Each arm of a drone plugs into a socket in the frame. Measure everything inward from the mouth.

- The arm's spigot, 36.95 mm across, enters 60 mm. A 3 mm key stands out of its side at 9 mm. An O-ring 34 × 1.5 sits at 20 mm in a groove with a 34.5 mm floor; it must seal and must not be cut on its way in.
- A collar with an M42 × 1 thread covers the first 9 mm.
- The frame holds the socket in two 8 mm plates, bored 40.1 mm, centred at 123 and 155 mm. A 3 mm dowel in the deeper plate, in line with the key, sets angle and depth.
- A connector, 36.9 mm across and 14 mm long, goes in from the inner end. Its face stands at 63 mm, and a 3 mm dowel at 70 mm, a quarter turn from the key, sets its angle and stops it there. Glue holds it against the push of the arm's plug.

The rotor lifts 82 N, 495 mm outside the mouth. Rain reaches the joint. 360 a year.

The worst bending is at the outer plate: 82 × 0.618 = 51 N m. A tube of 40 mm outside and 37.2 mm inside has a section modulus of 1,583 mm³, so it sees 32 MPa. That is easy for 6061-T6, turned and bored from tube. The piece is 160 mm long.

The outer half is bored 37 mm, for the spigot and the connector. The inner half is opened to 37.2 mm, so the connector slides in freely.

Two slots, 3.1 mm wide, are milled through the wall in line. The one at the mouth is 11 mm deep and takes the key. The one at the inner end stops on the frame's dowel.

The O-ring has to cross the end of the key's slot, where a milled edge would cut it. So the bore opens to 37.6 mm between 9 and 12 mm deep, with a 1 mm ramp on each side. The ring passes there without squeeze, and is compressed again before it reaches its place.

The slot's two long edges are a danger too. From 1.5 to 8 mm deep the ring slides along them, squeezed by 0.25 mm, and sharp edges could cut it. So they are rounded by 0.3 mm inside the bore. The rounding runs out into the undercut, which for that reason starts before the slot's end begins to curve, at 9.5 mm.

CAD program (build123d, mm):

```python
"""Socket. z = 0 is the inner end. The head carries M42 x 1 and the slot for the arm's key; the slot in line with it ends on the dowel in the frame's deeper plate."""

from build123d import *

lead_in = 0.5
saddle_radii = (150, 182)
socket_root = 145
socket_mouth = 305
socket_d = 40
socket_bore = 37
socket_relief = 37.2
thread_d = 42
thread_length = 10
spigot_length = 60
key_d, key_at, key_length, key_slot, key_hole = 3, 9, 8, 3.1, 2.98  # the key finds its slot before the plug's pins enter
undercut_d, undercut_at, undercut_width, undercut_ramp = 37.6, 9, 3, 1  # the O-ring passes clear of the end of the key's slot
edge_round = 0.3  # on the long edges of the key's slot, inside the bore, where the squeezed O-ring slides
plug_flange = 2
plug_gap = 1
receptacle_length = 14


def outline(points, plane=Plane.XY):
    """A face with straight sides."""
    return plane * Face(Wire.make_polygon(points))


def half_section(points):
    """The (radius, z) outline of a round piece, to be revolved about Z."""
    return outline(points, Plane.XZ)


socket_length = socket_mouth - socket_root
receptacle_at = spigot_length + plug_flange + plug_gap  # only the spigot's flange seats; the connector's halves stay apart
socket_pin_at = saddle_radii[0] - socket_root
receptacle_pin_at = receptacle_at + receptacle_length / 2

r, head, bore, relief, top = socket_d / 2, thread_d / 2, socket_bore / 2, socket_relief / 2, socket_length
near, far = top - undercut_at, top - undercut_at - undercut_width
section = half_section([
    (relief + lead_in, 0), (r - lead_in, 0), (r, lead_in), (r, top - thread_length), (head, top - thread_length),
    (head, top - 0.8), (head - 0.8, top), (bore + lead_in, top), (bore, top - 1.5),
    (bore, near + undercut_ramp), (undercut_d / 2, near), (undercut_d / 2, far), (bore, far - undercut_ramp),
    (bore, top / 2), (relief, top / 2), (relief, 1.5)])
with BuildPart() as socket:
    revolve(section)
    for z, length in ((top, key_at + key_slot / 2 + 0.5), (0, socket_pin_at + key_d / 2)):
        with BuildSketch(Plane((-head - 1, 0, z), (0, 0, 1), (1, 0, 0))):
            SlotOverall(2 * length, key_slot)
        extrude(amount=6, mode=Mode.SUBTRACT)
    # The cutter for the rounds dips 0.01 into slot and bore, so that it crosses their faces and never just touches them.
    apart = key_slot + 2 * edge_round - 0.02
    with BuildSketch(Plane.XY.offset(near)), Locations((0.1 - bore - edge_round, 0)):
        Rectangle(1, apart, align=(Align.MIN, Align.CENTER))
        with GridLocations(0, apart, 1, 2):
            Circle(edge_round, mode=Mode.SUBTRACT)
    extrude(amount=undercut_at, mode=Mode.SUBTRACT)
    with Locations(Plane((0, -r, top - receptacle_pin_at), z_dir=(0, -1, 0))):
        Hole(key_hole / 2, key_length)

result = socket.part
```
